A chair's writing tablet tips up about a fore-and-aft pin in front of the arm. The bracket holds that pin and supports the tablet when it is level. Datum: middle of the pin's axis; x outward from the sitter, y to the rear, z up.

1. Pin: 8 mm, with a light running fit. The block that turns on it is 41.6 mm long over its bushes.
2. The tablet's support has its underside at z = 35. A rest 28 mm long, 2 mm deep, comes down on the bracket at x = -47 with up to 1,440 N, while the block pulls up on the pin with 1,150 N.
3. Two lugs on the support, at x = 4.5 and -32.5, reach down to z = 26 and must lie against a flat front face at y = -25. The tablet tips outward by 89°, and only then swings half a turn about an axis square to the support, which carries the lugs past the bracket's outer end. The bracket must clear both movements.
4. A 14 mm square stop bar is welded in at x = -17.5, z = 15.5.
5. A 12 x 20 mm carrying bar is welded to the rear at x = -19, z = 16.
6. 20,000 a year, powder coated after welding.

Both ends of the pin need holding, and the rest needs an edge between them, so the natural form is a U: two cheeks and a web. It is 4 mm S355, cut and bent in a progressive die, and it takes welds well.

The cheeks stand 42 mm apart, which leaves the block 0.2 mm of end play on each side, or 0.13 mm once 0.07 mm of powder is on each cheek. The front cheek's outer face is the flat that the lugs need.

The web's upper edge, at z = 33, is the tablet's rest. Over 28 mm of a 4 mm edge, 1,440 N is 13 MPa. The web is 23 mm high, and as a beam between the cheeks it sees at most about 47 MPa. The pin bears on each cheek with 18 MPa.

The bends have a 4 mm inside radius, equal to the thickness. Holes pierced before bending would not line up across the gap, so the 8.1 mm bores are drilled and reamed in line afterwards. They are plugged for the powder coat, as 0.07 mm all round would leave 7.96 mm, too small for the pin. The cheeks' corners are well rounded, as hands pass close to them. The upper outer corner also needs its 20 mm radius to clear the support: it reaches 33.6 mm from the pin's axis, and the support's underside passes at 35 mm as the tablet tips. The cheeks end at x = 24, as the lugs then swing past at about x = 26.

CAD program (CadQuery, mm):

```python
"""Hinge bracket. When writing, the tablet's support rests on the web."""

import cadquery as cq

PIN_D = 8
PIN_PLAY = 0.1
BRACKET_T, BRACKET_GAP, BRACKET_BEND, WEB_X, WEB_LOW, CHEEK_TOP, CHEEK_OUT = 4, 42, 4, -45, 10, 33, 24
CHEEK = [(WEB_X + 9, WEB_LOW, 3), (-17, -6, 14), (9, -10, 20), (CHEEK_OUT, 0, 14), (CHEEK_OUT, CHEEK_TOP, 20)]  # (x, z, radius)
CHEEK_Y = BRACKET_GAP / 2 + BRACKET_T

ends = [(WEB_X - BRACKET_T, z) for z in (WEB_LOW, CHEEK_TOP)]
bracket = (
    cq.Workplane("XZ")
    .polyline([ends[0], *[(x, z) for x, z, _ in CHEEK], ends[1]])
    .close()
    .moveTo(0, 0)
    .circle((PIN_D + PIN_PLAY) / 2)
    .extrude(BRACKET_GAP, both=True)
)
for x, z, r in CHEEK:
    bracket = bracket.edges(cq.selectors.NearestToPointSelector((x, 0, z))).fillet(r)

channel = (
    cq.Workplane("XY")
    .box(4 * BRACKET_GAP + 2 * BRACKET_T, 2 * CHEEK_Y, 2 * BRACKET_GAP)
    .edges("|Z")
    .fillet(BRACKET_BEND + BRACKET_T)
)
inside = (
    cq.Workplane("XY")
    .box(4 * BRACKET_GAP, BRACKET_GAP, 2 * BRACKET_GAP)
    .edges("|Z")
    .fillet(BRACKET_BEND)
)
channel = channel.cut(inside).translate((WEB_X + 2 * BRACKET_GAP, 0, 0))

result = bracket.intersect(channel)
```
